Please design the shaft that carries one propeller and its motor's rotor on a cargo drone. Heights are from the lower bearing's underside.

- Two 6002 bearings, bore 15, sit at 0 to 9 and 57.5 to 66.5. Their inner rings are 20.4 across outside, with a loose spacer between them.
- The rotor's bell has a 15 mm bore from 83 to 97.5.
- The propeller, with a 10 mm bore, and its washer reach 116.5.
- Four M5 screws on a 32 mm circle come down through washer, propeller and bell.
- One central M5 screw from above holds the spinner.

The propeller pulls up with 380 N. Fast pitching adds about 20 N m of bending. The 17 N m of drive torque passes straight from bell to propeller. The motor is open to damp air. We need 240 a year.

The shaft guides and holds, but carries no drive torque, so bending sets its size. I turn it from 303 stainless, which cuts freely and stands damp air.

The two journals are 15.005 mm for a close fit in the bearings. Between them the shaft is eased to 14.8, so its long middle passes the upper bearing freely. A 19 mm shoulder meets the upper inner ring and stays inside its 20.4 mm edge. An M10 thread at the bottom takes a screw and washer that clamp rings and spacer against that shoulder, and so hold the 380 N.

A flange 43 across and 5 thick lies under the bell, with four M5 threads for the long screws. Above it the shaft centres the bell, then steps to 9.96 for the propeller.

An 8.5 mm hole runs 68 deep from below to save weight. At the eased part beside the upper bearing, 20 N m on 284 mm³ gives 70 MPa, which 303 bears easily as a steady load. But the shaft turns under this bending, so it reverses at every turn, and the corner under the 19 mm shoulder suffers most. There 20 N m on 298 mm³ gives 67 MPa, and a radius of 0.2 raises that about 2.5 times, to 170; 303 endures about 240.

Left sharp, that corner could start a crack and lose the propeller, so I give it a radius of 0.25. It may come out between 0.2, which the sum above takes, and 0.3, but no more, or the bearing's ring won't seat on the shoulder.

The model, in FreeCAD:

```python
"""Motor shaft. The lower bearing's underside lies at z = 36.5."""

import math
import FreeCAD as App
import Part
from FreeCAD import Vector

PITCH = {3: 0.5, 4: 0.7, 5: 0.8, 6: 1, 8: 1.25, 10: 1.5, 12: 1.75, 16: 2}
CLAMP_H = 31.5
MOTOR_PLATE_T = 5
FOOT_Z = CLAMP_H + MOTOR_PLATE_T
BEARING_BORE = 15
BEARING_W = 9
JOURNAL_D = BEARING_BORE + 0.005
RELIEF_D = BEARING_BORE - 0.2
UPPER_BEARING_Z = 94
BEARING_TOP = UPPER_BEARING_Z + BEARING_W
SHOULDER_R = 0.25  # under the 19 mm shoulder: at least 0.2 against fatigue, at most 0.3 to clear the bearing's corner
BELL_WEB = 119.5
PROP_Z = 134
PROP_BOSS_H = 16
PROP_PILOT = 10
PROP_PCD = 32
PROP_WASHER_T = 3
PROP_TOP = PROP_Z + PROP_BOSS_H + PROP_WASHER_T
SHAFT_FLANGE_D, SHAFT_FLANGE_T, SHAFT_END = 43, 5, FOOT_Z + 0.5
SHAFT_THREADS, SHAFT_HOLLOW = (20, 13), 68  # depths of the M10 below, the M5 above, and the M10's core hole
SHAFT = [(0, SHAFT_END), (JOURNAL_D / 2, SHAFT_END, 0.6), (JOURNAL_D / 2, FOOT_Z + BEARING_W), (RELIEF_D / 2, FOOT_Z + BEARING_W), (RELIEF_D / 2, UPPER_BEARING_Z),
         (JOURNAL_D / 2, UPPER_BEARING_Z), (JOURNAL_D / 2, BEARING_TOP), (9.5, BEARING_TOP), (9.5, BELL_WEB - SHAFT_FLANGE_T),
         (SHAFT_FLANGE_D / 2, BELL_WEB - SHAFT_FLANGE_T, 0.5), (SHAFT_FLANGE_D / 2, BELL_WEB, 0.5), (BEARING_BORE / 2 - 0.02, BELL_WEB), (BEARING_BORE / 2 - 0.02, PROP_Z - 1, 0.5),
         (PROP_PILOT / 2 - 0.02, PROP_Z - 1), (PROP_PILOT / 2 - 0.02, PROP_TOP - 0.5, 0.5), (0, PROP_TOP - 0.5)]
UP = Vector(0, 0, 1)
DOWN = Vector(0, 0, -1)


def sin(degrees):
    return math.sin(math.radians(degrees))


def cos(degrees):
    return math.cos(math.radians(degrees))


def ring(radius, count, start=0):
    return [(radius * cos(start + 360 * k / count), radius * sin(start + 360 * k / count)) for k in range(count)]


def chamfered(section):
    """A half section (r, z); a third number chamfers that corner."""
    points = []
    for before, p, after in zip([section[-1], *section], section, [*section[1:], section[0]]):
        if len(p) == 2:
            points.append(p)
        else:
            points += [tuple(a + (b - a) * p[2] / math.dist(p[:2], q[:2]) for a, b in zip(p[:2], q[:2])) for q in (before, after)]
    return points


def turned(section):
    points = [Vector(r, 0, z) for r, z in chamfered(section)]
    face = Part.Face(Part.makePolygon(points + points[:1]))
    return face.revolve(Vector(0, 0, 0), Vector(0, 0, 1), 360)


def drill(shape, d, places, depth, direction=DOWN):
    """Holes from each place along the direction, to a depth."""
    return shape.cut([Part.makeCylinder(d / 2, depth, Vector(*p), direction) for p in places])


def tap(shape, d, places, depth, direction=DOWN, core_depth=None):
    """Blind threads from each place, with the core hole three pitches deeper unless its depth is given."""
    shape = drill(shape, d, places, depth, direction)
    return drill(shape, d - PITCH[d], places, core_depth or depth + 3 * PITCH[d], direction)


shaft = turned(SHAFT)
shoulder = [e for e in shaft.Edges if isinstance(e.Curve, Part.Circle)
            and abs(e.Curve.Radius - JOURNAL_D / 2) < 1e-4 and abs(e.Curve.Center.z - BEARING_TOP) < 1e-4]
shaft = shaft.makeFillet(SHOULDER_R, shoulder)
shaft = tap(shaft, 10, [(0, 0, SHAFT_END)], SHAFT_THREADS[0], UP, SHAFT_HOLLOW)
shaft = tap(shaft, 5, [(0, 0, PROP_TOP - 0.5)], SHAFT_THREADS[1])
shaft = drill(shaft, 5, [(x, y, BELL_WEB) for x, y in ring(PROP_PCD / 2, 4, 45)], SHAFT_FLANGE_T)

result = shaft.removeSplitter()
Part.show(result)
```
